This is a batter dispenser's body, with a plunger pump in its base. Heights are above the grill plate.

- Hold 1 litre with 30 mm free below the brim; weigh no more than 0.7 kg.
- Pump: a rubber lip, 66.6 mm across when free, must seal by about 0.6 mm of squeeze. It travels between 47 and 65.5 mm.
- A 48 mm spring stands on the chamber floor, at 39 mm.
- A rubber outlet valve snaps into the floor. Its groove, 34.6 mm across and 0.7 mm wide, should be squeezed both ways.
- Outside: a handle saddle of 57.5 mm radius, centred at 201 mm and carrying 4.3 Nm; eight leg wires between 81 and 92 mm; bracket tabs reaching up to 217.5 mm.
- A lever lands on the brim at 224 mm with 60 N; two stop wires are fixed inside, above 216 mm.
- Daily washing, acidic sauces. 3,000 a year.

The can must be store, pump cylinder and frame in one, without seams that hold food. I draw it from 1 mm 304 stainless sheet and redraw the chamber, with anneals between. It weighs about 0.57 kg; 1.5 mm sheet would exceed the 0.7 kg limit.

The body is 115 mm across to suit the saddle. The chamber has a 66 mm bore, held from the inside because the lip seals there. Its straight part runs from 42.5 to about 69 mm, so the lip never reaches a bend. The shoulder slopes about 14° so that batter runs down to the pump. Bends are 3.5 mm inside, gentle enough for drawing.

The brim is rolled to 7 mm, which stiffens it where the lever lands. The roll ends at 218 mm and stays open below, so it rinses and clears the bracket tabs. The 34 mm outlet is pierced after drawing, which keeps it round.

The part in CadQuery (millimetres):

```python
"""Can."""

import math
import cadquery as cq

CAN_D, CAN_BEND, BORE = 115, 4, 66
RIM_Z, RIM_D, RIM_FOOT = 224, 7, 218
SHOULDER_Z, CHAMBER_Z, FLOOR_Z = 78, 72, 38
CAN_WALL, OUTLET_D = 1, 34
CAN_R = CAN_D / 2
RIM_R = CAN_R - CAN_WALL + RIM_D / 2
RIM_START = RIM_Z - RIM_D / 2


def can_body(offset):
    """Solid body bounded by the middle of the can's wall, moved outward by offset."""
    floor, chamber, wall = FLOOR_Z + CAN_WALL / 2, (BORE + CAN_WALL) / 2, CAN_R - CAN_WALL / 2
    turn = math.atan2(wall - chamber, SHOULDER_Z - CHAMBER_Z)
    drop = offset * math.tan(turn / 2)
    return (
        cq.Workplane("XZ")
        .polyline([
            (0, floor - offset),
            (chamber + offset, floor - offset),
            (chamber + offset, CHAMBER_Z - drop),
            (wall + offset, SHOULDER_Z - drop),
            (wall + offset, RIM_START),
            (0, RIM_START),
        ])
        .close()
        .revolve(360, (0, 0, 0), (0, 1, 0))
        # the bend above the chamber curves the other way
        .faces("%CONE").edges("<Z").fillet(CAN_BEND - offset)
        .faces("%CONE").edges(">Z").fillet(CAN_BEND + offset)
        .faces("<Z").edges().fillet(CAN_BEND + offset)
    )


outlet = cq.Workplane("XY", origin=(0, 0, FLOOR_Z)).circle(OUTLET_D / 2).extrude(2 * CAN_WALL)

# rolled rim with its straight lip
outer_r, inner_r = RIM_D / 2, RIM_D / 2 - CAN_WALL
rim = (
    cq.Workplane("XZ")
    .moveTo(RIM_R - outer_r, RIM_START)
    .threePointArc((RIM_R, RIM_START + outer_r), (RIM_R + outer_r, RIM_START))
    .lineTo(RIM_R + outer_r, RIM_FOOT)
    .lineTo(RIM_R + inner_r, RIM_FOOT)
    .lineTo(RIM_R + inner_r, RIM_START)
    .threePointArc((RIM_R, RIM_START + inner_r), (RIM_R - inner_r, RIM_START))
    .close()
    .revolve(360, (0, 0, 0), (0, 1, 0))
)

result = can_body(CAN_WALL / 2).cut(can_body(-CAN_WALL / 2)).cut(outlet).union(rim)
```
